- Seat for a cabinet door's upper pivot screw, and the stop for the open door. 2,000 a year.
- Datum: the pivot's axis, and the upper face of the rail flange on which the part is welded.
- The rail is 1.21 mm sheet. Its front bend begins 7.6 mm in front of the axis, its flange ends 20 mm behind it, and an upright stands 15 mm to the left.
- The screw comes from below, with an M6 thread and an 8 mm shoulder that passes the flange. It is tightened to 5 N m into a weld nut on top of this part.
- The door's stop arm is 2.3 mm thick and passes 6.0 to 8.2 mm below the datum. At full opening its flat front lies 27 mm behind the axis, from 78 to 98 mm to the right, and pushes forwards with 370 N.
- Painted with the body.

Screw seat and stop belong to one piece, so that the distance between pivot and stop doesn't depend on two welds. I laser cut it from 3.04 mm S235 and fold it once.

The base is a strip 120 by 15 mm with round ends. Its half width of 7.5 mm just clears the rail's front bend. The 6.4 mm hole passes the thread but not the shoulder, which seats on the steel. The seat and the nut's thread are masked from paint.

An arm 20 mm wide, from 83 to 103 mm right of the pivot, runs back over the flange and turns down into a lug. The lug's rear face is 27 mm behind the axis. It drops 12 mm, so the door's arm meets it with its full thickness. The strip runs on past the arm and can be welded on both sides of it.

The push acts 8.6 mm below the plate's mid-plane: 370 × 8.6 / 30.8 mm³ = 103 MPa in the lug.

CAD program (CadQuery, mm):

```python
"""Stop plate. The upper rail plate, with a lug turned down behind the rail for the door check."""

import cadquery as cq

SEAT_HOLE = 6.4
DOUBLER_L, DOUBLER_W, DOUBLER_T = 120, 15, 3.04  # 11 gauge
CHECK_R = 78
LUG_X, LUG_Y, LUG_DROP = (CHECK_R + 5, CHECK_R + 25), 27, 12  # from the pivot


def doubler(hole, t):
    """A strip that backs the sheet round one of the door's pivots."""
    return (
        cq.Workplane("XY")
        .moveTo((DOUBLER_L - DOUBLER_W) / 2, 0)
        .slot2D(DOUBLER_L, DOUBLER_W)
        .moveTo(0, 0)
        .circle(hole / 2)
        .extrude(t)
    )


def make_rail_plate():  # the pivot screw's shoulder passes the rail's sheet and seats on this
    return doubler(SEAT_HOLE, DOUBLER_T)


inside = (sum(LUG_X) / 2, LUG_Y - DOUBLER_T, 0)
lug = (
    cq.Workplane("YZ", origin=(LUG_X[0], 0, 0))
    .polyline([
        (LUG_Y, -LUG_DROP),
        (LUG_Y, DOUBLER_T),
        (0, DOUBLER_T),
        (0, 0),
        (LUG_Y - DOUBLER_T, 0),
        (LUG_Y - DOUBLER_T, -LUG_DROP),
    ])
    .close()
    .extrude(LUG_X[1] - LUG_X[0])
    .edges(cq.selectors.NearestToPointSelector(inside))
    .fillet(DOUBLER_T)
    .edges(">Y and >Z")
    .fillet(2 * DOUBLER_T)
)

result = make_rail_plate().union(lug)
```
